Each joint of a welding robot has a small cartridge that guides a feeler pin. A service probe clamps on it and presses the pin into a V notch in the next link, which finds the joint's zero.

Heights are from the seat round the cartridge's threaded hole.

- Hole: M8 × 1, with a flat seat at least 14 mm across
- Notched face: 12 mm below the seat
- Probe grip: a round head 12 mm across and 8 mm high
- Pin: 3 mm, with a 5.3 mm head that is flush with the cartridge's top at rest; stroke 2.5 mm
- Return spring: 4.5 mm outside, 5.5 mm long at rest, under the pin's head, which starts at 6.5 mm
- A 6 mm clip on the pin, 7 mm below the seat, stops its return
- Workshop air with weld smoke; no coating may build up in the pin's way
- 3,600 a year

A bare bore that must not rust or carry a coating points to stainless steel. Grade 303 cuts freely, which suits a small part turned from bar 3,600 times a year.

The pin's bore is reamed to 3 mm over 8 mm of length, from the lower end up to 1 mm above the seat. That is more than two and a half diameters of guidance. Above it a 5.5 mm bore holds the spring and the pin's head, and its floor at 1 mm gives the spring its 5.5 mm.

The stud ends 7 mm below the seat, so its end face is the clip's stop. A 1.5 mm relief under the head lets the thread run out and the head sit flat. Two 1.5 mm holes in the top take a pin spanner, so the 12 mm grip stays round for the probe.

The model, in CadQuery:

```python
"""Zero gauge."""

import math
import cadquery as cq

GAUGE_THREAD = (8, 1)
RELIEF = 1.5
GAUGE_HIGH = 8
GAUGE_STUD = 7
GAUGE_FLOOR = 1
FEELER = 3
GAUGE_BORE = 5.5
PIN_CIRCLE = 8.4
PIN_HOLE = 1.5
PIN_DEEP = 2.5
PIN_POINT = 118

thread_r = GAUGE_THREAD[0] / 2

# turned body with its stepped bore, as (radius, level)
gauge = (
    cq.Workplane("XZ")
    .polyline([
        (FEELER / 2, -GAUGE_STUD),
        (thread_r - 0.5, -GAUGE_STUD),
        (thread_r, 0.5 - GAUGE_STUD),
        (thread_r, 0),
        (6, 0),
        (6, GAUGE_HIGH - 0.5),
        (5.5, GAUGE_HIGH),
        (GAUGE_BORE / 2, GAUGE_HIGH),
        (GAUGE_BORE / 2, GAUGE_FLOOR),
        (FEELER / 2, GAUGE_FLOOR),
    ])
    .close()
    .revolve(360, (0, 0, 0), (0, 1, 0))
)

# The groove under a shoulder into which an outside thread runs out.
relief = (
    cq.Workplane("XY")
    .circle(thread_r + 0.5)
    .circle(thread_r - 0.7 * GAUGE_THREAD[1])
    .extrude(-RELIEF)
)
gauge = gauge.cut(relief)

# holes for a pin spanner
tip = PIN_HOLE / 2 / math.tan(math.radians(PIN_POINT / 2))
drill = (
    cq.Workplane("XZ")
    .polyline([(0, 0), (PIN_HOLE / 2, 0), (PIN_HOLE / 2, -PIN_DEEP), (0, -PIN_DEEP - tip)])
    .close()
    .revolve(360, (0, 0, 0), (0, 1, 0))
)
for x in (PIN_CIRCLE / 2, -PIN_CIRCLE / 2):
    gauge = gauge.cut(drill.translate((x, 0, GAUGE_HIGH)))

result = gauge
```
